- This piece ends the vertical slide of a hand-guided lift and carries the swivel that everything below turns on.
- Datum: the turning axis, at the joint face with the swivel; y runs backward.
- Below: a swivel flange of 156 mm with a centring spigot of 104 mm, 3 mm high, and six M10 studs on a 132 mm circle, the first at 30° from the x axis. The swivel is hollow inside an 80 mm bore, with 11 mm free below the face.
- Above: a slide bar, 100 × 20 mm, from y = −66.3 to −46.3, and a 6 mm gusset along each of its edges, back to y = 18.
- Also above: the lift rod's coupler, 45 mm across with an M16 thread, at y = 5.
- Loads: 1.1 kN m of tilting from any side; up to 2.7 kN from the rod.
- The swivel must hang square to the slide.
- 30 a year.

Squareness decides the order of work. The blank is laser-cut from S235 plate and welded to the bar and gussets. Only then are the joint face, the register and the holes milled in one set-up, so weld distortion doesn't reach the swivel.

The finished plate is 24 mm thick. The coupler's M16 screw enters from below, in a 26 mm counterbore 15 mm deep, which leaves 9 mm under its head. The head stands 1 mm proud, inside the hollow swivel. The stud threads are 15 mm deep, and their drill points still end inside the plate.

At 1.1 kN m the most loaded stud takes about 4 × 1.1 / (6 × 0.132) = 5.6 kN, modest for M10.

A 104.1 mm register, 3.5 mm deep, centres the spigot without letting it bottom. In plan the plate is 148 mm wide and rounded at the back, much like the flange. At the front it runs on to y = −82, which gives 16 mm in front of the bar for its weld.

The part in CadQuery (millimetres):

```python
"""Slide foot."""

import math
import cadquery as cq

CYLINDER_SHIFT = 5
FOOT_W, FOOT_FRONT, FOOT_BACK, FOOT_T = 148, -82, 80, 24
SWIVEL_D = 104
SWIVEL_SPIGOT = 3
STUD_CIRCLE = 132
STUD_COUNT = 6
FOOT_SINK = (26, 15)
STUD_TAP = (10, 15)
PITCH = {10: 1.5}
CORE = {10: 8.5}
CLEAR = {16: 17.5}
DRILL_POINT = 118


def tap(d, depth):
    """A thread at its major diameter; a blind one is drilled three pitches deeper."""
    core = CORE[d] / 2
    drilled = depth + math.ceil(3 * PITCH[d])
    tip = drilled + core / math.tan(math.radians(DRILL_POINT / 2))
    return (
        cq.Workplane("XZ")
        .polyline([(0, 0), (d / 2, 0), (d / 2, depth), (core, depth), (core, drilled), (0, tip)])
        .close()
        .revolve(360, (0, 0), (0, 1))
    )


stud_tap = tap(*STUD_TAP).val()
studs = (
    cq.Workplane("XY")
    .polarArray(STUD_CIRCLE / 2, 30, 360, STUD_COUNT)
    .eachpoint(lambda loc: stud_tap.moved(loc))
)

foot = (
    cq.Workplane("XY")
    .moveTo(-FOOT_W / 2, FOOT_BACK - FOOT_W / 2)
    .threePointArc((0, FOOT_BACK), (FOOT_W / 2, FOOT_BACK - FOOT_W / 2))
    .lineTo(FOOT_W / 2, FOOT_FRONT)
    .lineTo(-FOOT_W / 2, FOOT_FRONT)
    .close()
    .extrude(FOOT_T)
    .edges("|Z")
    .edges("<Y")
    .fillet(12)
    .moveTo(0, 0)
    .circle((SWIVEL_D + 0.1) / 2)
    .cutBlind(SWIVEL_SPIGOT + 0.5)  # centres the swivel
    .moveTo(0, CYLINDER_SHIFT)
    .circle(CLEAR[16] / 2)
    .cutBlind(FOOT_T)
    .moveTo(0, CYLINDER_SHIFT)
    .circle(FOOT_SINK[0] / 2)
    .cutBlind(FOOT_SINK[1])
    .cut(studs)
)

result = foot
```
